Design the top skin of a T-shaped ankle exerciser: 250 a year, wiped with disinfectant, with mains parts inside. Datum: on the centre line at the seam, 1 mm ahead of the lower cover's rear edge; x to the toes, z up.

- The lower cover's edge lies at y = ±223 round the crossbar, ±63 beside the stem, and x = 419 at the nose.
- Six frame ears with M4 threads stand at z = 11: (177, ±89), turned 16° outward and leaning in 6°; (6, ±150) and (362, ±55), leaning in 3°.
- A metal bar inside has its top at z = 138 and takes the carrying handle's M6 screws at x = 172 and 302.
- Foot hubs, 20 mm across, leave both sides at x = 309, z = 114. Flush panels on the frame fill x = 282.5 to 351.5 below them.
- Rear plugs and hoses occupy y = ±23 up to z = 104. They sit in a metal panel on the frame, which spans y = ±31 up to the bar and stands 0.5 mm inside the skin.
- Foot arms sweep past at y = ±59.

Calves rest at y = ±136, 50 N each; electrics below them reach z = 50. The skin must lift straight off with hubs and plugs in place.

A skin this large at 250 a year suits vacuum forming, with one-sided tooling. I use flame-retardant ABS with a 2 mm wall. The stem is 116 mm wide at the seam and 140 high, with 3° of draft and a 16 mm ridge radius. The crossbar has 6° of draft at its front and ends, and 3° at the rear.

The calf hollows have a radius of 105 mm and their lowest point at z = 54, which leaves 2 mm over the electrics. Their curve also stiffens the sheet.

Everything that would trap the skin gets a slot open at the bottom: 70 mm wide up to the hub axis on each side, with a 25 mm round for the hub's seal, and 50 mm wide up to z = 110 at the rear. The skin laps 6 mm over the rear panel on each side, so that slot is closed too. The router cuts these with the seam.

The ridge's inside rests on the bar at z = 138. The handle screws pass through 6.6 mm holes, so lifting loads the bar and not the plastic. Six 4.5 mm holes meet the ears.

The part in CadQuery (millimetres):

```python
"""Upper cover."""

from math import cos, radians, sin, tan
import cadquery as cq

AXIS_X, AXIS_Z = 309, 114  # ankle axis in the housing, as high as the ridge has room for
WALL = 2
DRAFT, REAR_X, REAR_R = 3, 3, 10
STEM_L, STEM_W, STEM_END_R, RIDGE_H, RIDGE_R = 410, 116, 36, 140, 16
WING_W, WING_L, WING_SWEEP, WING_R, WING_DRAFT, LIP_R, BLEND_R = 420, 146, 16, 52, 6, 11, 22
CALF_Y, CALF_Z, CALF_R = 136, 54, 105
PANEL_FROM = 282
PANEL_TO = 352
PANEL_R = 6
HUB_HOLE = 25
REAR_SLOT = (50, 110)
REAR_SLOT_R = 10
REAR_FOOT = 44
HANDLE_X = 172
HANDLE_SPAN = 130
EAR_SCREW_Z = 11
FRONT_SCREW_Y, REAR_SCREW_Y, STEM_SCREW_X = 90, 150, 362


def slope(angle):
    return tan(radians(angle))


def polar(radius, angle):
    return cq.Vector(radius * cos(radians(angle)), radius * sin(radians(angle)), 0)


def trim(body, workplane):
    """Cut away all that lies in front of the workplane."""
    return body.cut(workplane.rect(4 * STEM_L, 4 * STEM_L).extrude(2 * STEM_L))


def wing_outline(grow, root, back):
    """Half of the crossbar in plan, from y = root outward, grown all round."""
    tip_y = WING_W / 2 + grow
    tip_x = WING_L + grow / cos(radians(WING_SWEEP)) - grow * slope(WING_SWEEP)
    root_x = tip_x + (tip_y - root) * slope(WING_SWEEP)
    return (
        cq.Sketch()
        .polygon([(back, root), (root_x, root), (tip_x, tip_y), (back, tip_y), (back, root)])
        .vertices(">Y and (not <X)")
        .fillet(WING_R + grow)
    )


def housing_body(inset, below):
    """The T-shaped skin, less inset all round, carried on below the seam."""
    calf = (
        cq.Workplane("YZ", origin=(-STEM_L, 0, 0))
        .center(CALF_Y, CALF_Z + CALF_R)
        .circle(CALF_R + inset)
        .extrude(2 * STEM_L)
    )
    wing = (
        cq.Workplane("XY", origin=(0, 0, -below))
        .placeSketch(wing_outline(below * slope(WING_DRAFT) - inset, STEM_W / 6, -WING_R))
        .extrude(RIDGE_H + below, taper=WING_DRAFT)
        .cut(calf)
    )
    wing = trim(wing, cq.Workplane("XZ", origin=(0, STEM_W / 2 - RIDGE_R, 0)))
    wing = (
        wing.faces("%CYLINDER")
        .edges()
        .filter(lambda e: e.Center().y > STEM_W / 2 and e.Center().x > 0)
        .fillet(LIP_R - inset)
    )

    grow = below * slope(DRAFT) - inset
    plan = (
        cq.Sketch()
        .push([((STEM_L + grow - WING_R) / 2, 0)])
        .rect(STEM_L + WING_R + grow, STEM_W + 2 * grow)
        .reset()
        .vertices(">X")
        .fillet(STEM_END_R + grow)
    )
    body = (
        cq.Workplane("XY", origin=(0, 0, -below))
        .placeSketch(plan)
        .extrude(RIDGE_H - inset + below, taper=DRAFT)
        .faces(">Z")
        .edges("not <X")
        .fillet(RIDGE_R - inset)
        .union(wing)
        .union(wing.mirror("XZ"))
    )
    body = trim(body, cq.Workplane(REAR_WALL).workplane(offset=-inset))

    def is_root(edge):
        c = edge.Center()
        return (
            abs(abs(c.y) + inset + 4 - STEM_W / 2) < 6
            and REAR_X + RIDGE_R < c.x < STEM_L / 2
            and 0 < c.z < RIDGE_H - 2 * RIDGE_R
        )

    body = body.edges().filter(is_root).fillet(BLEND_R + inset)
    return body.faces("<X").edges().filter(lambda e: e.Center().z > 0).fillet(REAR_R - inset)


def on_wall(x, y, facing, draft, z=0):
    """The outer face of a drafted wall at that height over a point of the seam; the plane's y points up the wall."""
    out = polar(1, facing)
    return cq.Plane(
        origin=cq.Vector(x, y, z) - out * (z * slope(draft)),
        xDir=polar(1, facing + 90),
        normal=out + cq.Vector(0, 0, slope(draft)),
    )


def on_stem(x, z):
    """The near and the far wall of the stem."""
    return [on_wall(x, side * STEM_W / 2, side * 90, DRAFT, z) for side in (-1, 1)]


def front_x(y):
    return WING_L + (WING_W / 2 - y) * slope(WING_SWEEP)


REAR_WALL = on_wall(REAR_X, 0, 180, DRAFT)
WING_EARS = [
    ear
    for side in (-1, 1)
    for ear in (
        (front_x(FRONT_SCREW_Y), side * FRONT_SCREW_Y, side * WING_SWEEP, WING_DRAFT),
        (REAR_X, side * REAR_SCREW_Y, 180, DRAFT),
    )
]
COVER_SCREWS = [on_wall(*ear, EAR_SCREW_Z) for ear in WING_EARS] + on_stem(STEM_SCREW_X, EAR_SCREW_Z)
HANDLE_SCREWS = [cq.Plane(origin=(HANDLE_X + x, 0, RIDGE_H)) for x in (0, HANDLE_SPAN)]
COVER_HOLES = [(COVER_SCREWS, 4.5), (HANDLE_SCREWS, 6.6)]


def rear_slot():
    """In the housing's y and z; it runs out below the seam."""
    return (
        cq.Sketch()
        .push([(0, REAR_SLOT[1] / 2 - REAR_SLOT_R)])
        .rect(REAR_SLOT[0], REAR_SLOT[1] + 2 * REAR_SLOT_R)
        .reset()
        .vertices()
        .fillet(REAR_SLOT_R)
    )


def panel_slot():
    """In the housing's x and z; it runs out below the seam."""
    return (
        cq.Sketch()
        .push([((PANEL_FROM + PANEL_TO) / 2, AXIS_Z / 2 - 2 * PANEL_R)])
        .rect(PANEL_TO - PANEL_FROM, AXIS_Z + 4 * PANEL_R)
        .reset()
        .vertices()
        .fillet(PANEL_R)
        .reset()
        .push([(AXIS_X, AXIS_Z)])
        .circle(HUB_HOLE / 2)
        .reset()
    )


cover = housing_body(0, 5).cut(housing_body(WALL, 10))
cover = trim(cover, cq.Workplane("YX"))
for planes, diameter in COVER_HOLES:
    for plane in planes:
        cover = cover.cut(cq.Workplane(plane).cylinder(4 * WALL, diameter / 2))
cover = cover.cut(cq.Workplane("YZ").placeSketch(rear_slot()).extrude(REAR_FOOT))
cover = cover.cut(cq.Workplane("XZ").placeSketch(panel_slot()).extrude(STEM_W, both=True))

result = cover
```
